A crane lifts a 406 kg screeding robot by four M12 eye bolts, two of them over its tail. Each tail eye needs a support that takes its pull past the thin sheet lid into the frame, from the top of a 40 mm square tube to the underside of the lid, 151.5 mm higher. The eye's shank is 20.5 mm long and passes 2.5 mm of lid and seal first. If two opposite slings take the whole machine, a tail eye carries 1.6 kN; its ring's middle is 181 mm above the tube, and a careless sling may pull at 45 degrees. The same bolts hold the lid down. Make 400 a year.

The straight pull is slight, but a slanting sling bends the pillar at its foot. At 45 degrees the 1.6 kN has an equal sideways part, and over 181 mm that gives 290 N m. A round bar of 28 mm has a section modulus of 2,155 mm³, so it sees 134 MPa, safe for S235, which yields at about 225 MPa in this thickness. It also stays within the flat of the 40 mm tube's face, so it can be welded all round.

I saw it from bright bar to 151.5 mm, so that the lid lies on its top and the eye clamps the sheet without bowing it. One end is tapped M12, 24 mm deep. The eye reaches 18 mm into it, one and a half diameters, and can't bottom before it is tight. The pillar is welded to the frame and powder-coated with it.

CAD program (build123d, mm):

```python
"""Tail eye pillar."""

from build123d import *

TOP = 822
SKIN = 1.5
TAIL_LID_Z = 975
PITCH = {3: 0.5, 4: 0.7, 5: 0.8, 6: 1, 8: 1.25, 10: 1.5, 12: 1.75, 20: 2.5}
CORE = {4: 3.3, 5: 4.2, 6: 5, 8: 6.8, 10: 8.5, 12: 10.2}
UP, DOWN, CUT = (Align.CENTER, Align.CENTER, Align.MIN), (Align.CENTER, Align.CENTER, Align.MAX), Mode.SUBTRACT


def disc(diameter, low, high, mode=Mode.ADD):
    with Locations((0, 0, low)):
        Cylinder(diameter / 2, high - low, align=UP, mode=mode)


def holes(diameter, depth, places):
    """Holes that go down from places: Locations, or (x, y) on a plate of this thickness."""
    with Locations(*[p if isinstance(p, Location) else (*p, depth) for p in places]):
        Cylinder(diameter / 2, depth, align=DOWN, mode=CUT)


def blind_threads(size, depth, places):
    holes(size, depth, places)
    holes(CORE[size], depth + 3 * PITCH[size], places)


diameter = 28
length = TAIL_LID_Z - SKIN - TOP
thread = 12
depth = 24

with BuildPart() as post:
    disc(diameter, 0, length)
    blind_threads(thread, depth, [Pos(0, 0, length)])

result = post.part
```
